Five pivots on a robot arm need a cap that shuts out dust and holds the bearing's outer ring in its 68 mm bore. Below the housing's face, which is at least 102 mm across and has six M5 threads on an 84 mm circle, the ring lies 13.0 mm deep in three of the pivots; in the other two it is a taper bearing's cup with shims, 13.2 deep. Inside, a clamping plate up to 52 across turns against the cap, and its screw stands up to 2.5 mm above the face; the thrust outwards reaches 5 kN, and 1,500 caps a year are wanted.

One cap can serve all five pivots if its spigot is 13.2 mm long. On the three shallower rings it then stands 0.2 mm off the housing, so that the screws are sure to clamp the ring. On the other two the shims bring the cup to the same depth.

The spigot is 67.96 mm across, a close fit that centres the cap. It is hollowed to 61 mm, which leaves a rim of about 3.5 mm on the ring and lets the 52 mm plate turn freely. The hollow goes 4 mm into the cap, and clears the screw's head by 1.7 mm at the tightest pivot.

The flange is 100 mm across and 10 thick, with 6 mm left over the hollow. Six M5 screws sit in counterbores and share the thrust at 0.8 kN each. Turned from C45, with spigot and seat cut in one chucking.

CAD program (CadQuery, mm):

```python
"""Bearing cap."""

import cadquery as cq

CLEAR = {3: 3.4, 4: 4.5, 5: 5.5, 6: 6.6, 8: 9, 10: 11, 12: 13.5, 16: 17.5, 20: 22}
SINK = {5: 10, 6: 11, 8: 15, 10: 18, 12: 20, 16: 26, 20: 33}
PLAY = 0.04  # off the shaft of a locating fit
PIN_D = 40
EYE_W = 60
EYE_LIP = 10
EYE_LIP_D = 61
EYE_BEARING, EYE_RING_W = (PIN_D, 68, 38), 37  # NNF 5008, sealed, and the width of its outer ring
CAP_D, CAP_T, CAP_GAP = 100, 10, 0.2  # by this gap the screws clamp the outer ring

CAP_SPIGOT_L = EYE_W - EYE_LIP - EYE_RING_W + CAP_GAP
d = CAP_D
spigot = EYE_BEARING[1]
spigot_l = CAP_SPIGOT_L
room = EYE_LIP_D
floor = 4

flange = cq.Workplane("XY").circle(d / 2).extrude(CAP_T).faces(">Z").edges().chamfer(1.5)
collar = cq.Workplane("XY").circle((spigot - PLAY) / 2).extrude(-spigot_l).faces("<Z").edges().chamfer(0.5)
recess = cq.Workplane("XY", origin=(0, 0, -spigot_l)).circle(room / 2).extrude(spigot_l + floor)

lid = (
    flange.union(collar)
    .cut(recess)
    .copyWorkplane(cq.Workplane("XY", origin=(0, 0, CAP_T)))
    .polarArray(84 / 2, 30, 360, 6)
    .cboreHole(CLEAR[5], SINK[5], 5.5)
)

result = lid
```
